- Middle track of a two-jaw gripper guide: one jaw runs on each side of it.
- Datum: centre of the roof face from which it hangs, X along travel.
- Crossed rollers, 1.5 mm across, run on both sides 7 mm below the datum, with centres at y ±2.5. They stay within x ±24 in use and enter from the ends.
- The jaws' inner faces are at y ±2.75, and their lips pass 13.5 mm below the datum.
- A 9.1 mm pinion turns at the centre, reaching 4.8 mm down.
- The roof has 2.9 mm holes at x ±10.5 and ±20.5 for M2.5 screws, which reach 3.7 mm below the datum.
- At assembly the rail must shift sideways until both jaws bear evenly, and is then locked.
- Worst roller load: 72 N. The housing is 72.5 mm long.
- Quantity: 1,500 a year.

This rail needs hard raceways and soft threads in one piece. Case-hardening steel allows both: 16MnCr5 is milled and tapped, hardened to 60 HRC only below the threads, then ground on its seating face and raceways.

At 4.5 mm wide it leaves 0.5 mm to each jaw for the roller cages. The two raceway slots, 1 mm deep each, leave 2.5 mm of steel between them. At 13 mm high it clears the jaws' lips by 0.5 mm.

A notch 13 mm wide and 5.2 mm deep makes room for the pinion and stops 1 mm above the raceways, so these run through unbroken. An arch 56 mm long and 3.5 mm high lightens the underside.

There are no dowel holes. The screws' heads have 0.15 mm of play all round in the roof's counterbores, which lets the rail find its line before they are tightened. The raceways deepen by up to 0.2 mm at both ends to let the rollers in.

The model, in CadQuery:

```python
"""Centre rail. Origin in the middle of the face that lies against the roof."""

from math import sqrt
import cadquery as cq

EDGE = 0.4  # chamfer of the upright edges
M25 = 2.5
CHANNEL_H = 15  # height of the roof face over the housing's underside, from which RACE_Z and INNER_Z count too
RACE_Z = (4.5, 11.5)  # two rows of rollers against each side wall of the housing
INNER_Z = sum(RACE_Z) / 2  # a third, midway, against the centre rail, whose raceways run out at its ends for the grinding wheel and the rollers
ROLLER_D = 1.5
RACE_GAP = 0.5  # between slider and rail, where the cage runs
VEE = ROLLER_D / sqrt(2) - RACE_GAP / 2  # depth of a 90 degree raceway
RELIEF_W, RELIEF = 0.4, 1  # slot at a raceway's root
ENTRY, ENTRY_L = 0.2, 2  # the rails' raceways are so much deeper at their ends, over this length
CENTRE_L, CENTRE_W, CENTRE_H = 68, 4.5, 13
CENTRE_NOTCH = (13, 5.2)  # room for the pinion
CENTRE_SCREW_X, CENTRE_THREAD = (10.5, 20.5), 4.4
CENTRE_ARCH = (56, 3.5)  # lightens the underside


def both(*xs):
    return [(way * x, 0) for x in xs for way in (1, -1)]


def raceway(face, z, into):
    """Section of a V raceway with the slot at its root, sunk from y = face toward the side that into gives."""
    root, half = VEE - RELIEF_W / 2, RELIEF_W / 2
    upper = [(-0.1, VEE + 0.1), (root, half), (RELIEF, half)]
    return [(face + into * u, z + v) for u, v in upper + [(u, -v) for u, v in reversed(upper)]]


def entries(length, face, z, into):
    """The wedges that open a rail's raceway at both ends, so that the rollers run in."""
    deep = VEE + ENTRY
    wedges = cq.Workplane("XY")
    for end in (1, -1):
        x = end * length / 2
        section = cq.Wire.makePolygon(
            [
                cq.Vector(x, face + into * deep, z),
                cq.Vector(x, face, z + deep),
                cq.Vector(x, face, z - deep),
            ],
            close=True,
        )
        slope = cq.Vector(-end * ENTRY_L, -into * ENTRY, 0)
        wedges = wedges.add(cq.Solid.extrudeLinear(section, [], slope * 2))
    return wedges


races = [(way * CENTRE_W / 2, INNER_Z - CHANNEL_H, -way) for way in (1, -1)]

rail = (
    cq.Workplane("XY")
    .box(CENTRE_L, CENTRE_W, CENTRE_H, centered=(True, True, False))
    .translate((0, 0, -CENTRE_H))
    .edges("|Z")
    .chamfer(EDGE)
)
for race in races:
    rail = rail.cut(cq.Workplane("YZ").polyline(raceway(*race)).close().extrude(CENTRE_L, both=True))
    for wedge in entries(CENTRE_L, *race).vals():
        rail = rail.cut(cq.Workplane(obj=wedge))

notch = cq.Workplane("XY").box(CENTRE_NOTCH[0], 2 * CENTRE_W, 2 * CENTRE_NOTCH[1]).edges("|Y").fillet(1)
arch = (
    cq.Workplane("XY", origin=(0, 0, -CENTRE_H))
    .box(CENTRE_ARCH[0], 2 * CENTRE_W, 2 * CENTRE_ARCH[1])
    .edges("|Y")
    .fillet(1)
)
screws = cq.Workplane("XY").pushPoints(both(*CENTRE_SCREW_X)).circle(M25 / 2).extrude(-CENTRE_THREAD)

result = rail.cut(notch).cut(arch).cut(screws)
```
